- Shuts an accumulator's oil port when the rubber bladder comes down on it, so that no rubber enters the port. Heights are from the underside of its head, in the open position.
- It slides in a 6.5 mm guide that runs from -27.5 to -15.
- It closes 4 mm lower, on a 45 degree seat that widens from 20 to 24 mm.
- A spring, 9 mm outside and 7.2 inside, pushes up under the head with 14 to 24 N.
- An M5 locknut, 6.2 mm high, stops the lift against the guide's lower end.
- When shut, nothing may reach more than 41 mm below the head's underside, where the pipe stud ends.
- Gas presses the bladder onto the head: up to 80 bar in the proof test, about 3.6 kN.
- Runs in hydraulic oil. 4,000 a year.

The rod has to run true to the sealing cone, so both are turned from C45 bar in one chucking; the head is then faced and rounded.

The head is 24 mm across with a 2 mm chamfer below, which matches the seat over its full width. It is 5.5 mm thick, smooth on top, with a 1.5 mm radius at the rim, because the rubber is pressed hard against it. For the same reason it has no screwdriver slot: a collet grips the rim while the locknut goes on.

The rod is 6.44 mm, with 0.06 mm of play in the guide, and 27.5 mm long. Its end is the shoulder that the locknut tightens against, so the lift doesn't depend on how far the nut is turned. The M5 tail adds 8 mm, enough for the whole nut, and the 35.5 mm total stays clear of the stud.

The part in CadQuery (millimetres):

```python
"""Poppet. The bladder lands on its smooth head, whose rim a collet holds while the locknut is run on"""

import cadquery as cq

THREAD_LEAD = 0.6
TAIL_D, TAIL_P = 5, 0.8  # M5
RING_SEAT = 11.5
PORT_NUT_H = 8
SPACER_H = 4.5
RING_H = 7
CUSHION_H = 2
PORT_L = 24.5
SHELL_AT = PORT_L + PORT_NUT_H + SPACER_H
PORT_TOP = SHELL_AT + RING_SEAT + RING_H + CUSHION_H
WEB_Z = 32
GUIDE_D = 6.5
CHAMBER_D = 20
SEAT = 2
LIFT, POPPET_D, POPPET_H, POPPET_R, ROD_D = 4, CHAMBER_D + 2 * SEAT, 5.5, 1.5, GUIDE_D - 0.06
POPPET_AT = PORT_TOP - SEAT + LIFT
ROD_L, TAIL_L, TAIL_NECK_D, TAIL_NECK_L = POPPET_AT - WEB_Z, 8, 3.8, 1.3

poppet = (
    cq.Workplane("XY")
    .circle(POPPET_D / 2)
    .extrude(POPPET_H)
    .faces("<Z")
    .edges()
    .chamfer(SEAT)
    .faces(">Z")
    .edges()
    .fillet(POPPET_R)
    .faces("<Z")
    .workplane()
    .circle(ROD_D / 2)
    .extrude(ROD_L)
    .faces("<Z")
    .workplane()
    .circle(TAIL_NECK_D / 2)
    .extrude(TAIL_NECK_L)
    .faces("<Z")
    .workplane()
    .circle(TAIL_D / 2)
    .extrude(TAIL_L - TAIL_NECK_L)
    .faces("<Z")
    .edges()
    .chamfer(THREAD_LEAD * TAIL_P)
)

result = poppet
```
